Each of two lid hinges is screwed to a 3 mm steel top plate, and somebody leaning on the open lid bends that plate: 36 N m per hinge, about the hinge line. A stiffener is wanted under the plate. Take the middle of the hinge as origin. Two M6 screws pass at 21 mm to each side on the hinge line. In front, a gas strut moves in a slot of the plate, 22 mm wide and 58 long, whose middle lies 50 mm before the line; it must stay open. The free room reaches 7.5 mm behind the line, 36 before it and 31 to each side. With two per machine, 400 are made a year.

Half of the 36 N m goes into the sheet on each side of the screw line. There a strip 60 mm wide, less two 6.6 mm holes, has 46.8 mm left. At 3 mm thickness its section modulus is 70 mm³ and the stress 257 MPa, more than S235 stands. A 6 mm piece has 281 mm³ and sees 64 MPa by itself. So I choose 6 mm S235.

The outline fills the room: 60 mm wide, 7 mm behind the line and 34 before it. The strut's slot runs in from the front edge and leaves two arms of 19 mm. It ends 21 mm before the hinge line, so the section through the screws stays whole. This is a flat laser blank with 3 mm corners. The screw holes are drilled in a jig, the edges tumbled, and zinc plating protects it. It is symmetrical, so one part serves both hinges.

The part in CadQuery (millimetres):

```python
"""Hinge doubler. Under the top plate, it takes the moment of a lid that is pushed against its stop."""

import cadquery as cq

CLEAR = {2: 2.4, 3: 3.4, 4: 4.5, 5: 5.5, 6: 6.6, 8: 9, 10: 11, 20: 22}  # clearance holes
HINGE_Y = 570
HINGE_SCREW_X = 21
DOUBLER_W = 60
DOUBLER_Y = (-34, 7)
DOUBLER_T = 6
STRUT_SLOT = (58, 22)
SLOT_Y = 520

front, back = DOUBLER_Y
plate = (
    cq.Workplane("XY")
    .center(0, (front + back) / 2)
    .rect(DOUBLER_W, back - front)
    .extrude(-DOUBLER_T)
    .edges("|Z")
    .fillet(3)
)
slot = (
    cq.Workplane("XY")
    .center(0, SLOT_Y - HINGE_Y)
    .slot2D(*STRUT_SLOT, angle=90)
    .extrude(-DOUBLER_T)
)
screws = (
    cq.Workplane("XY")
    .pushPoints([(-HINGE_SCREW_X, 0), (HINGE_SCREW_X, 0)])
    .circle(CLEAR[6] / 2)
    .extrude(-DOUBLER_T)
)

result = plate.cut(slot).cut(screws)
```
